A floor vehicle lifts racks of 600 kg on a turning platform. Design the platform's plate; 300 a year. The datum is the turning axis and the top face of the slewing ring below.

- Ring: 320 mm across, eight M8 threads on a 288 mm circle.
- Racks have flat undersides, 44 mm above the datum when the platform is down.
- A rubber mat 4 mm thick covers the plate. Screws sit in countersunk washers, 23 mm across and 6 high, flush with the mat.
- A camera on the axis, 50 mm square, looks up through the plate.
- An M6 screw 198 mm from the axis, under the plate, is a sensor's target.
- Four M8 threads at 480 x 384 mm take a top module.
- A label of 72 x 102 mm, 1 mm thick, lies flush in the plate, 345 mm from the axis.
- Nothing beyond 500 mm from the axis; width up to 700. Keep it light, as it is lifted off for service.

The load is spread by the rack's flat underside, so the plate bends where it overhangs the ring. Beyond the ring's edge at each end lies about 1.87 kN at a mean of 131 mm, or 245 N m. Over a strip as wide as the ring, 320 mm, a 10 mm plate sees 46 MPa. 6061-T6 has ample reserve there and weighs 13.6 kg; steel of that thickness would weigh 39.

The outline is 906 x 634 mm with bevelled, rounded ends, which stays within 465 mm of the axis. The plate is cut by laser. Recesses and edges are then routed, and the threads are cut in a jig.

Recesses of 23.5 mm, 2 mm deep, let the washers finish flush with the mat and leave 8 mm of plate under them. The central opening is 160 mm, which gives the camera a wide view. Edges that a hand meets are broken by 0.5 mm, and the lower rim by 1 mm.

The model, in build123d:

```python
"""Deck."""

import math
from build123d import *

CORNER_R = 40
EDGE_BREAK = 0.5                                  # on the cut edges that a hand meets
MAT_T = 4
DECK_T = 10
DECK_HALF_L, DECK_HALF_W, DECK_BEVEL_X, DECK_CORNER = 453, 317, 290, (384, 260)
DECK_OPENING, DECK_PCD, DECK_WASHER_D, DECK_WASHER_H = 160, 288, 23, 6
DECK_CHAMFER = 1                                  # on the lower edge
LABEL_X, LABEL, LABEL_DEPTH = 345, (84, 114), 1
ZERO_SENSOR_AT = (-198, 0)
UP = (Align.CENTER, Align.CENTER, Align.MIN)
SIDES = (-1, 1)


def sin(degrees):
    return math.sin(math.radians(degrees))


def cos(degrees):
    return math.cos(math.radians(degrees))


def ring(pcd, count, start=0, at=(0, 0)):
    """The points of a bolt circle."""
    return [(at[0] + pcd / 2 * cos(start + k * 360 / count), at[1] + pcd / 2 * sin(start + k * 360 / count)) for k in range(count)]


def grid(dx, dy, at=(0, 0)):
    """The corners of a rectangle, or two points if one side is 0."""
    return sorted({(at[0] + i * dx / 2, at[1] + j * dy / 2) for i in SIDES for j in SIDES})


DECK_SCREWS, DECK_BLANKS = ring(DECK_PCD, 8), grid(480, 384)


def rounds(points, d, z0, z1, mode=Mode.ADD, plane=Plane.XY):
    """Cylinders from z0 to z1 at points of a plane, in the piece being built."""
    with Locations(*[plane.location * Pos(x, y, min(z0, z1)) for x, y in points]):
        Cylinder(d / 2, abs(z1 - z0), align=UP, mode=mode)


def holes(points, d, z0, z1, plane=Plane.XY):
    rounds(points, d, z0, z1, Mode.SUBTRACT, plane)


def block(x, y, z, radius=0, mode=Mode.ADD, plane=Plane.XY, taper=0):
    """A block between pairs of limits; its upright edges take the radius, and it tapers from z[0] to z[1]."""
    with BuildSketch(plane.offset(z[0])) as outline:
        with Locations((sum(x) / 2, sum(y) / 2)):
            size = abs(x[1] - x[0]), abs(y[1] - y[0])
            RectangleRounded(*size, radius) if radius else Rectangle(*size)
    extrude(outline.sketch, abs(z[1] - z[0]), dir=plane.z_dir * (1 if z[1] > z[0] else -1), taper=taper, mode=mode)


def span(middle, size):
    return middle - size / 2, middle + size / 2


CENTRE = [(0, 0)]


def bevelled_outline(apex, half_width, bevel_x, corner, radius):
    with BuildSketch() as outline:
        with BuildLine():
            for s in SIDES:
                cx, cy = s * corner[0], s * corner[1]
                ThreePointArc((cx, -cy), (s * apex, 0), (cx, cy))
                Polyline((cx, cy), (s * bevel_x, s * half_width), (-s * bevel_x, s * half_width), (-cx, cy))
        make_face()
        fillet(outline.vertices(), radius)
    return outline.sketch


def deck_outline():
    return bevelled_outline(DECK_HALF_L, DECK_HALF_W, DECK_BEVEL_X, DECK_CORNER, CORNER_R)


with BuildPart() as piece:
    extrude(deck_outline(), DECK_T)
    chamfer(piece.edges().group_by(Axis.Z)[0], DECK_CHAMFER)
    holes(CENTRE, DECK_OPENING, 0, DECK_T)
    holes(DECK_SCREWS, 9, 0, DECK_T)
    holes(DECK_BLANKS, 8, 0, DECK_T)          # M8 for lifting eyes or a top module
    holes(DECK_SCREWS + DECK_BLANKS, DECK_WASHER_D + 0.5, DECK_T + MAT_T - DECK_WASHER_H, DECK_T)
    holes([ZERO_SENSOR_AT], 6, 0, DECK_T)     # M6 for the zero target
    block(span(LABEL_X, LABEL[0] - 8), span(0, LABEL[1] - 8), (DECK_T - LABEL_DEPTH, DECK_T), 5.5, Mode.SUBTRACT)
    under, *_, top = piece.faces().filter_by(Plane.XY).sort_by(Axis.Z)
    chamfer(top.edges() + under.inner_wires().edges(), EDGE_BREAK)

result = piece.part
```
